On the lid of a small outdoor robot, this part spreads the load of the arm's shoulder, up to 37 N m fore and aft. With x rearward from the shoulder's axis and y from the centreline, the shoulder block stands on it with M5 threads at x −21 and 17, y ±16, and an upright bearing plate, 40 mm wide and 5 mm thick, has its rear face at x −55, with M3 screws at y 0 and ±13, 3 mm above the lid. A plate beneath the lid offers M4 threads at x −48, 21 and 141, y ±33; the lid alone has M3 threads at x 46 and 98, y ±19, an 11 × 36 mm chain slot at x −42 and a 16 mm cable hole at x 122, y 12. Production is 40 a year.

A thin lid can't take 37 N m at one spot, so the base is long: 189 mm between its end screws brings the pull down to about 100 N each. I mill it from 6061-T6 plate, because it needs a pocket and threads in its end, which a cut blank alone can't give.

Six millimetres settles two things. The block's M5 screws come from below, and their countersinks are 2.9 mm deep, so the heads lie flush with the lid. The bearing plate's M3 threads enter the end at mid-thickness, with 1.5 mm of metal above and below. They run out into the chain slot.

The front end is notched 9 mm deep and 46 mm wide, so the bearing plate sits within the outline. Behind the block, a pocket leaves a 3 mm floor to save mass. Four countersunk M3 screws hold that floor to the lid.

CAD program (CadQuery, mm):

```python
"""Arm base; x = 0 lies 222 mm behind the shoulder's axis, and z = 0 is the lid's top."""

import cadquery as cq

CLEAR = {2: 2.4, 2.5: 2.9, 3: 3.4, 4: 4.5, 5: 5.5, 6: 6.6}  # ISO 273 medium
SHOULDER_X = -222
BASE_X, BASE_HALF, BASE_T = (-286, -72), 40, 6
BASE_SCREWS = [(x, y) for x in (-270, -201, -81) for y in (-33, 33)]
BASE_POCKET_SCREWS = [(x, y) for x in (-176, -124) for y in (-19, 19)]
CHAIN_X, CHAIN_SLOT, ARM_CABLE = -264, (11, 36), (-100, 12)
BLOCK_SCREWS = [(x, y) for x in (-21, 17) for y in (-16, 16)]
OUTBOARD_X = -277
OUTBOARD_HALF = 20
OUTBOARD_SCREWS = (-13, 0, 13)


def rounded(xs, ys, r, z=0, corners="|Z"):
    """A block of the base's thickness, standing on z, with rounded corners."""
    return (
        cq.Workplane("XY", origin=(xs[0], ys[0], z))
        .box(xs[1] - xs[0], ys[1] - ys[0], BASE_T, centered=False)
        .edges(corners)
        .fillet(r)
    )


def chain_slot():
    return rounded((CHAIN_X - CHAIN_SLOT[0] / 2, CHAIN_X + CHAIN_SLOT[0] / 2), (-CHAIN_SLOT[1] / 2, CHAIN_SLOT[1] / 2), 3.5)


x0, half, notch = BASE_X[0], BASE_HALF, OUTBOARD_HALF + 3

# plate, with the outboard notch in its end
base = (
    rounded(BASE_X, (-half, half), 5)
    .cut(rounded((x0 - 5, OUTBOARD_X), (-notch, notch), 2.5, corners="|Z and >X"))
    .edges(cq.selectors.BoxSelector((x0 - 1, -notch - 1, 0), (x0 + 1, notch + 1, BASE_T)))
    .fillet(1)
)

# pocket and chain slot
base = base.cut(rounded((-186, -88), (-25, 25), 6, BASE_T / 2)).cut(chain_slot())

# screws and cable from the top
base = (
    base.faces(">Z")
    .workplane(origin=(0, 0, 0))
    .pushPoints(BASE_SCREWS)
    .hole(CLEAR[4])
    .pushPoints([ARM_CABLE])
    .hole(16)
)

# countersunk screws: the block's from below, the pocket's from its floor (ISO 10642)
base = (
    base.faces("<Z")
    .workplane(origin=(SHOULDER_X, 0, 0))
    .pushPoints(BLOCK_SCREWS)
    .cskHole(CLEAR[5], 2.24 * 5, 90)
)
base = (
    base.faces(">Z")
    .workplane(offset=-BASE_T / 2, origin=(0, 0, 0))
    .pushPoints(BASE_POCKET_SCREWS)
    .cskHole(CLEAR[3], 2.24 * 3, 90)
)

# outboard screws, along x
outboard = (
    cq.Workplane("YZ", origin=(OUTBOARD_X, 0, BASE_T / 2))
    .pushPoints([(y, 0) for y in OUTBOARD_SCREWS])
    .circle(3 / 2)
    .extrude(9)
)

result = base.cut(outboard)
```
